Design the left side wall of the spider's forebody, hairy outside. Datum: x left of the middle, y aft of the front post, z above ground.

- Belly below, at z 1235; right flank at x 0.
- Lid above; its rim runs through z 1715 at y -1050, 1520 at -450, 1630 at 100.
- Two 5 mm square steel hoops at y -705 and -475, upright at x 382 from z 1400 to 1590, carry the wall.
- Four leg boots, 180 across, on axes from x 300, z 1160, y -820, -590, -360, -130; headed 68.5° and 30.5° ahead, 19.5° and 24° behind crosswise; rising 23.5, 25.5, 33 and 33.5°.
- Waist sleeve, 480 across, z 1385, from y -40 aft.
- Fang boot, 296 by 336, at x 160, z 1587, in front.
- Mouth: flat seat at y -1030, z 1242 to 1402, out to x 180.
- Lid screws, M5: y -665 and -515, z 1495, driven from outside.
- Lid's fixing tongue, a 2 mm plate inside the wall: x 384.5 to 386.5, y -690 to -490, z 1480 to 1590.

Twenty a year, outdoors.

The wall carries only itself and the soft parts glued to it, so I mould it as a foam shell and coat it with silicone. Split at the middle plane and at the belly, it leaves a mould that opens sideways. The fang window and the mouth's seat face ahead, across that pull, so each takes a loose piece in the mould, drawn out forward once the sides are open.

The sides are about 24 to 29 thick before the furrows, which makes a stiff shell that can be glued edge to edge. The furrows fade toward the mould's parting. Inside, shallow grooves take the two hoops and locate the wall while the glue sets.

The openings follow the neighbours: four slanting 180 bores for the leg boots, which continue into the belly, a 240 radius for the waist and the rounded fang window. At the mouth the front is cut flat and about 16 of wall remains at the middle of the seat, but only about 10 at its lower edge by the middle plane.

The top edge follows the lid's rim. Behind it a pocket leaves room for the lid's fixing tongue, and two 14 mm holes let a driver and the M5 screws through.

The part in CadQuery (millimetres):

```python
"""Left flank."""

import math
import cadquery as cq

CAGE_BAR = {"type": "rect", "w": 5, "h": 5}
CAGE = CAGE_BAR["w"]
HIP_X, HIP_Y, HIP_PITCH, HIP_Z, HIP_RISE = 300, -820, 230, 1160, 45
RAIL_TOP = HIP_Z - HIP_RISE
MIDDLE_Y = HIP_Y + 1.5 * HIP_PITCH
RIB_Y = (MIDDLE_Y - HIP_PITCH, MIDDLE_Y)
BELLY_FLOOR = 1007
ROOF_Z = 1812
RIB = [(HIP_X, RAIL_TOP), (HIP_X, 1300), (382, 1400), (382, 1590), (255, 1735), (70, ROOF_Z - CAGE / 2)]
LID_X, LID_Y, LID_Z = RIB[2][0] + CAGE / 2, sum(RIB_Y) / 2, 1495
LID_SCREWS = 150
LID_ACCESS = 14
TONGUE = (200, 110)
TONGUE_EDGE = 15
TONGUE_T = 2
LEGS = {
    1: {"heading": -68.5, "rise": 23.5, "pose": 0},
    2: {"heading": -30.5, "rise": 23, "pose": 2.5},
    3: {"heading": 19.5, "rise": 32, "pose": 1},
    4: {"heading": 24, "rise": 32, "pose": 1.5},
}
COXA_RADIUS = 90
COXA_TURNS = {1: 60, 2: 45, 3: -25, 4: -10}  # each leg's collar is turned to the slant of the wall
ROOT_FLOOR = 5
GLUE = 0.1  # play of a glued seat
FURROW = 0.11  # depth of the hair furrows over their pitch
PARTING_Z = 1235  # between belly and flanks
FOREBODY = [(985, 245, -880, -90, 3.4), (1015, 325, -970, 0, 3.8), (1085, 385, -1033, 60, 4), (1185, 405, -1048, 70, 4), (1290, 408, -1048, 66, 3.8),
            (1395, 410, -1044, 54, 3.4), (1500, 410, -1034, 34, 2.9), (1605, 405, -1026, 14, 2.5), (1710, 395, -1020, 0, 2.3), (1815, 380, -1016, -10, 2.2)]
ROOM = [(BELLY_FLOOR, 252, -886, -84, 3.4), (1035, 315, -958, -14, 3.8), (1095, 363, -1010, 36, 4), (1185, 381, -1017, 44, 3.95), (PARTING_Z, 383, -1018, 45, 3.95), (1290, 383, -1014, 41, 3.8), (1395, 383, -1012, 29, 3.4),
        (1500, 382, -1008, 9, 2.9), (1605, 376, -1000, -14, 2.5), (1700, 324, -994, -75, 2.5), (1770, 222, -970, -190, 2.6), (ROOF_Z, 80, -905, -300, 3)]  # the inside: height, half width, front, back, fullness; FOREBODY gives the same for the outside
RIM = [(-1120, 1790), (-1050, 1715), (-950, 1640), (-830, 1574), (-670, 1530), (-450, 1520), (-200, 1545), (100, 1630)]  # the carapace's lower edge, from the side
SHAFT_Y, FANG_Z = -935, 1590
FANG_X = 160
FANG_WINDOW = (148, 168)
LOBE_AT, LOBE = (90, -1030, 1322), (88, 78, 175)  # mouth lobes: seat; half width, half height, length
WAIST_Z = 1385
WAIST_R = 240
WAIST_Y = (-40, 240)


def sin(degrees):
    return math.sin(math.radians(degrees))


def cos(degrees):
    return math.cos(math.radians(degrees))


def polar(length, degrees):
    return cq.Vector(length * cos(degrees), length * sin(degrees), 0)


def turn(axis, degrees):
    return cq.Location((0, 0, 0), axis, degrees)


def hip(n):
    """A leg's hinge: x outward, y up, z the axis."""
    return cq.Location((HIP_X, HIP_Y + (n - 1) * HIP_PITCH, HIP_Z)) * turn((0, 0, 1), LEGS[n]["heading"]) * turn((1, 0, 0), 90)


def leg_root(n):
    return hip(n) * turn((0, 0, 1), LEGS[n]["rise"] + LEGS[n]["pose"])


def hairy(a, b, ridges, fullness=2, depth=FURROW, bunch=0):
    """Half an outline from (a, 0) over (0, b) to (-a, 0), with an uneven hair furrow between each two ridges.
    Fullness 2 is an ellipse and 4 nearly square; bunch gathers more ridges on the flat sides."""
    power, step = fullness / (fullness - 1), 180 / ridges

    def reach(angle):
        return (abs(a * cos(angle)) ** power + abs(b * sin(angle)) ** power) ** (1 / power)

    tops = []
    for k in range(ridges + 1):
        before, after = (angle - bunch * sin(4 * angle) for angle in ((k - 0.5) * step, (k + 0.5) * step))
        tops.append((polar(reach(after), before + 90) - polar(reach(before), after + 90)) * (1 / sin(after - before)))
    points = tops[:1]
    for k, (p, q) in enumerate(zip(tops, tops[1:])):
        sunk = depth * (0.7 + 0.3 * sin(137 * k)) * min(1, 2.5 * sin((k + 0.5) * step))  # furrows fade toward the mould's parting
        along = q - p
        across = cq.Vector(-along.y, along.x, 0)
        points += [p + along * (0.5 + 0.12 * sin(222 * k)) + across * sunk, q] if depth else [q]
    return points


def skin(sections):
    """A ruled loft through sections that stand close together. A furrow's flank that twists is creased across."""
    patches = [sections[0][::-1], sections[-1]]
    for near, far in zip(sections, sections[1:]):
        for k in range(len(near)):
            a, b, c, d = near[k - 1], near[k], far[k], far[k - 1]
            twist = (b - a).cross(d - a).normalized().dot(c - a)
            patches += [(a, b, c, d)] if abs(twist) < 1e-8 else [(a, b, c), (a, c, d)] if k % 2 else [(a, b, d), (b, c, d)]
    faces = [cq.Face.makeFromWires(cq.Wire.makePolygon(patch, close=True)) for patch in patches]
    return cq.Solid.makeSolid(cq.Shell.makeShell(faces))


def flowing(rows, steps):
    """More rows, on smooth curves through the given ones."""
    before, after = ([2 * u - v for u, v in zip(*ends)] for ends in (rows[:2], rows[:-3:-1]))
    rows, shares = [before, *rows, after], [k / steps for k in range(steps)]
    return [[b + t / 2 * (c - a + t * (2 * a - 5 * b + 4 * c - d + t * (3 * (b - c) + d - a))) for a, b, c, d in zip(*rows[k:k + 4])] for k in range(len(rows) - 3) for t in shares] + [rows[-2]]


def eased(rows, at):
    """The sizes at a place between two rows."""
    a, b = next(pair for pair in zip(rows, rows[1:]) if at <= pair[1][0] + 1e-6)
    share = (1 - cos(180 * (at - a[0]) / (b[0] - a[0]))) / 2
    return [u + (v - u) * share for u, v in zip(a[1:], b[1:])]


def forebody(rows, ridges, depth, whole=True):
    """A loft through level sections: whole, or its left half."""
    sections = []
    for z, wide, front, back, full in rows:
        points = hairy((back - front) / 2, wide, ridges, full, depth, 10)
        if whole:
            points = points + [cq.Vector(p.x, -p.y, 0) for p in points[-2:0:-1]]
        sections.append([cq.Vector(p.y, (front + back) / 2 + p.x, z) for p in points])
    return skin(sections)


def forebody_outside():
    """The flank's."""
    rows = flowing(FOREBODY, 3)
    above = [row for row in rows if row[0] > PARTING_Z]
    seam = [PARTING_Z, *eased(rows, PARTING_Z)]
    return forebody([seam, *above], 32, FURROW, whole=False)


def forebody_room():
    return forebody(ROOM, 18, 0)


def rib_seats():
    """Grooves in which the ribs are glued."""
    outline = [*RIB, *[(-x, z) for x, z in RIB[::-1]]]
    return [
        cq.Workplane("XZ", origin=(0, y + CAGE / 2 + 1, 0))
        .polyline(outline)
        .close()
        .offset2D(CAGE / 2 + GLUE, "intersection")
        .extrude(CAGE + 2)
        .val()
        for y in RIB_Y
    ]


def above_rim():
    return (
        cq.Workplane("YZ", origin=(-600, 0, 0))
        .spline(RIM)
        .lineTo(RIM[-1][0], 2000)
        .lineTo(RIM[0][0], 2000)
        .close()
        .extrude(1200)
        .val()
    )


def fang_window():
    return (
        cq.Workplane("XZ", origin=(FANG_X, SHAFT_Y + 105, FANG_Z - 3))
        .slot2D(2 * FANG_WINDOW[1], 2 * FANG_WINDOW[0], 90)
        .extrude(300)
        .val()
    )


def waist_bore(radius, start, end):
    plane = cq.Plane((0, start, WAIST_Z), (-1, 0, 0), (0, 1, 0))
    return cq.Workplane(plane).circle(radius).extrude(end - start).val()


def root_holes():
    hole = cq.Workplane("YZ", origin=(ROOT_FLOOR, 0, 0)).circle(COXA_RADIUS).extrude(300).val()
    return [hole.moved(leg_root(n) * turn((1, 0, 0), COXA_TURNS[n])) for n in LEGS]


def lid_access():
    return [
        cq.Workplane("YZ", origin=(LID_X, LID_Y + end * LID_SCREWS / 2, LID_Z))
        .circle(LID_ACCESS / 2)
        .extrude(60)
        .val()
        for end in (1, -1)
    ]


def tongue_pocket(play):
    high = TONGUE[1] + 5
    top = LID_Z + TONGUE[1] - TONGUE_EDGE
    return (
        cq.Workplane("YZ", origin=(LID_X + TONGUE_T + play, LID_Y, top - high / 2))
        .rect(RIB_Y[1] - RIB_Y[0], high)
        .extrude(-60)
        .val()
    )


def mouth_seat():
    wide, high = LOBE_AT[0] + LOBE[0] + 2, LOBE[1] + 2
    return (
        cq.Workplane("XY", origin=(0, LOBE_AT[1] - 25, LOBE_AT[2]))
        .box(2 * wide, 50, 2 * high)
        .val()
    )


cuts = [
    above_rim(),
    *root_holes(),
    waist_bore(WAIST_R, *WAIST_Y),
    *rib_seats(),
    tongue_pocket(2),
    *lid_access(),
    fang_window(),
    mouth_seat(),
]
flank = forebody_outside().cut(forebody_room(), *cuts).clean()

result = cq.Workplane(obj=flank)
```
